Six a year of a part that ties a gravity rig's lifting wire to a rover's frame.
- It mounts on the outer face of a 20 mm wide slotted bar that leans 29° from vertical, its lower end outward. M5 nuts slide in the slot on the bar's centreline, and each screw will stand in an 8 mm steel sleeve, its 5 mm high cap head on a 1 mm washer.
- The wire is 1.2 mm steel. At the frame's rear bar it comes straight down from above; at the front bar its upper end leans 40° outward. Its direction wanders as the rover moves, and it mustn't chafe on an edge.
- Below this part the wire is held by a bought grip, 14 x 8 mm, which pulls up against it. The wire runs through the grip 4.5 mm off its middle, along the 14 mm.
- Proof pull is 295 N; daily pull is 88 N.
- The wire must be replaceable without unscrewing anything from the bar.

The wire has to cross the block at a slant to both the bar and the screws, and enter through a flare. Drilling that in metal needs an angled set-up for six pieces a year, so I print it in PA12.

The body is 20 x 46 x 19 mm. A 2 mm channel runs straight through, about 30° to the bar so that the wire stays near vertical, and comes out at the lower end face. There the grip covers about 100 mm², but the wire pulls it off centre, 1.5 mm from the end of the flat face, so it presses mainly on a strip of 4.5 x 8 mm. At proof pull that peaks at about 16 MPa, which PA12 bears. A wedge on the front gives the channel's upper end a face to start from. There the front wire turns 39° out of the channel; a plain flare to almost 5 mm takes only 13°, and the wire would chafe on its rim. So the mouth is a bell of 6 mm radius, in which the wire can turn 51° away from the bar, 27° to either side and 19° toward the bar before it meets an edge. The wedge is high enough to leave 4 mm of its face above the bell. At proof pull the front wire presses on the bell at about 295 / (6 x 1.2) = 41 MPa, close to PA12's yield, and may leave a shallow groove; at daily pull it's 12 MPa.

The two screw holes are 28 mm apart and 8.2 mm wide for the sleeves. The channel runs 7 mm off centre to pass the lower hole, leaving 1.9 mm of nylon between them. That web carries no load, since the grip pushes on the end face.

The upper screw needs that offset too. With the mouth only 3 mm off centre, the rear wire would run 0.5 mm into the screw's cap head; at 7 mm it passes beside the head with 2 mm to spare. The wedge is as wide as the body, which leaves 1.2 mm of nylon beside the bell.

CAD program (build123d, mm):

```python
"""Cord block, lying on its back: the bar's outer face is z = 0, and y runs up along the bar."""

from functools import cache
from math import radians, tan
from build123d import *

def tand(angle):
    return tan(radians(angle))


def spots(frame, points, z=0):
    """Places on a plane or location, their z looking out of it."""
    frame = frame.location if isinstance(frame, Plane) else frame
    return [frame * Pos(x, y, z) for x, y in points]


def lifted(places, z):
    return [place * Pos(0, 0, z) for place in places]


HERE = Location()
DOWN = (Align.CENTER, Align.CENTER, Align.MAX)
BAR_LEAN = 29
BLOCK_BOLT_PITCH = 28
CORD_BLOCK = (20, 46, 19)
CORD_IN = (-7, 8, 23)  # far enough off centre for the wire to pass beside the upper screw's head
BELL_R, BELL_DEPTH = 6, 2.8  # the mouth's rounding, and where it starts below CORD_IN
CORD_OUT = (-7, -CORD_BLOCK[1] / 2, 5)
SLEEVE_D = 8  # the block's screws clamp on steel sleeves, not on the nylon


def bore(places, d, depth, above=0):
    with Locations(*lifted(places, above)):
        Cylinder(d / 2, depth + above, align=DOWN, mode=Mode.SUBTRACT)


def outline(points, radius=0):
    with BuildSketch(mode=Mode.PRIVATE) as sketch:
        area = sum(a[0] * b[1] - a[1] * b[0] for a, b in zip(points, points[1:] + points[:1]))
        Polygon(*(points if area > 0 else points[::-1]), align=None)
        if radius:
            fillet(sketch.vertices(), radius)
    return sketch.sketch


def oblong(x0, y0, x1, y1, radius=0):
    return outline([(x0, y0), (x1, y0), (x1, y1), (x0, y1)], radius)


def centred(at, width, height, radius=0):
    return oblong(at[0] - width / 2, at[1] - height / 2, at[0] + width / 2, at[1] + height / 2, radius)


def prism(sketch, start, end, plane=Plane.XY, mode=Mode.ADD):
    """The sketch, laid on the plane, from one height over it to another."""
    extrude(plane.offset(start) * sketch, end - start, dir=plane.z_dir, mode=mode)


CORD_BOLTS = [(0, s * BLOCK_BOLT_PITCH / 2) for s in (1, -1)]


@cache
def make_cord_block():
    width, length, height = CORD_BLOCK
    run = Vector(CORD_IN) - Vector(CORD_OUT)
    with BuildSketch() as section:  # half the channel and its bell mouth, from their middle line outward
        with BuildLine():
            bell = CenterArc((1 + BELL_R, -BELL_DEPTH), BELL_R, 120, 60)
            Polyline(bell @ 1, (1, -run.length - 3), (0, -run.length - 3), (0, (bell @ 0).Y), bell @ 0)
        make_face()
    with BuildPart() as channel:
        revolve(Plane.XZ * section.sketch, Axis.Z)
    with BuildPart() as block:
        prism(centred((0, 0), width, length, 1.5), 0, height)
        prism(outline([(-8, height), (8, height), (8, height + 16 * tand(BAR_LEAN) + 3)]), -width / 2, width / 2, Plane.YZ)  # 3 mm more for a wall behind the bell
        bore(spots(HERE, CORD_BOLTS, height), SLEEVE_D + 0.2, height)
        add(Plane(CORD_IN, z_dir=run).location * channel.part, mode=Mode.SUBTRACT)  # the wire bends over the bell, and bears on no edge
    return block.part


result = make_cord_block()
```
